This piston closes a small gripper by air; a spring returns it. Datum: its rear face at rest.
- Cylinder: 10 H7; stroke 2.6 mm forward.
- Air comes in through a 1 mm hole in the cylinder wall, 0.4 to 1.4 mm ahead of the datum, and must reach the rear face at once.
- Seal: a lip seal, 10 x 7 x 2.1 mm.
- Rear stop: a soft ring, 3 mm inside and 6.4 mm outside, touches the rear face.
- Rod: its 4.75 mm end, threaded M2.5 inside, begins 4.8 mm ahead of the datum.
- Around the rod's end lie a nitrile washer, 8 x 4.5 x 1.5 mm, and a ring magnet whose rear face is at 7.0 mm. The piston must clamp both.
- The magnet works switches outside the cylinder.
- Force: 55 N in use, 82 N at proof pressure.
- 180 cycles a minute; 4,000 a year.

Everything here is round, so the piston is turned. Stainless 303 is practically non-magnetic and leaves the magnet's field free to reach the switches.

At rest the air hole lies beside the piston's rear end. A nose of 8.6 mm diameter, 1.3 mm long, leaves a 0.7 mm gap all round, through which the air reaches the rear face. Without it the piston would cover the hole.

Behind and ahead of the seal, lands of 9.95 mm guide the piston in the cylinder. The seal's groove is 7 mm in diameter and 2.4 mm wide, for a seal 2.1 mm high.

The front face is at 5.8 mm, so the 1.5 mm washer is squeezed to 1.2 mm as it clamps the magnet. A recess 4.8 mm wide and 1 mm deep centres the rod. An M2.5 countersunk screw holds the two together, and its head lies flush, so the soft stop meets a flat face.

The part in build123d (millimetres):

```python
"""Piston."""

from build123d import *

M25_CLEAR = 2.7
BORE = 10  # H7
SLIP = 0.05  # clearance of parts that are pushed together
BREAK, LEAD = 0.2, 0.3  # edge break and lead-in of the inner pieces
PISTON_L = 5.8
PISTON_NOSE_D, PISTON_NOSE_L = 8.6, 1.3  # keeps the air passage open
SEAL_GROOVE_D, SEAL_GROOVE_W, SEAL_GROOVE_AT = 7, 2.4, 2.2
PISTON_SINK_D = 5.6  # countersink for ISO 10642; the head lies flush and shares the bumper
PISTON_PILOT_D, PISTON_PILOT = 4.8, 1  # recess for the rod's spigot
UP = (Align.CENTER, Align.CENTER, Align.MIN)


def circles(part, d, *heights):
    """The round edges of that diameter at those heights."""
    return part.edges().filter_by(GeomType.CIRCLE).filter_by(lambda e: abs(2 * e.radius - d) < 1e-4 and any(abs(e.arc_center.Z - z) < 1e-4 for z in heights))


with BuildPart() as piston:
    Cylinder(PISTON_NOSE_D / 2, PISTON_NOSE_L, align=UP)
    with Locations((0, 0, PISTON_NOSE_L)):
        Cylinder((BORE - SLIP) / 2, PISTON_L - PISTON_NOSE_L, align=UP)
    chamfer(circles(piston, PISTON_NOSE_D, 0) + circles(piston, BORE - SLIP, PISTON_NOSE_L, PISTON_L), LEAD)
    with BuildSketch(Plane.XZ):
        with Locations((SEAL_GROOVE_D / 2, SEAL_GROOVE_AT)):
            Rectangle(BORE / 2, SEAL_GROOVE_W, align=Align.MIN)
    revolve(axis=Axis.Z, mode=Mode.SUBTRACT)
    with Locations(Rot(180, 0, 0)):
        CounterSinkHole(M25_CLEAR / 2, PISTON_SINK_D / 2, PISTON_L, counter_sink_angle=90)
    with Locations((0, 0, PISTON_L)):
        Hole(PISTON_PILOT_D / 2, PISTON_PILOT)
    chamfer(circles(piston, PISTON_PILOT_D, PISTON_L), BREAK)

result = piston.part
```
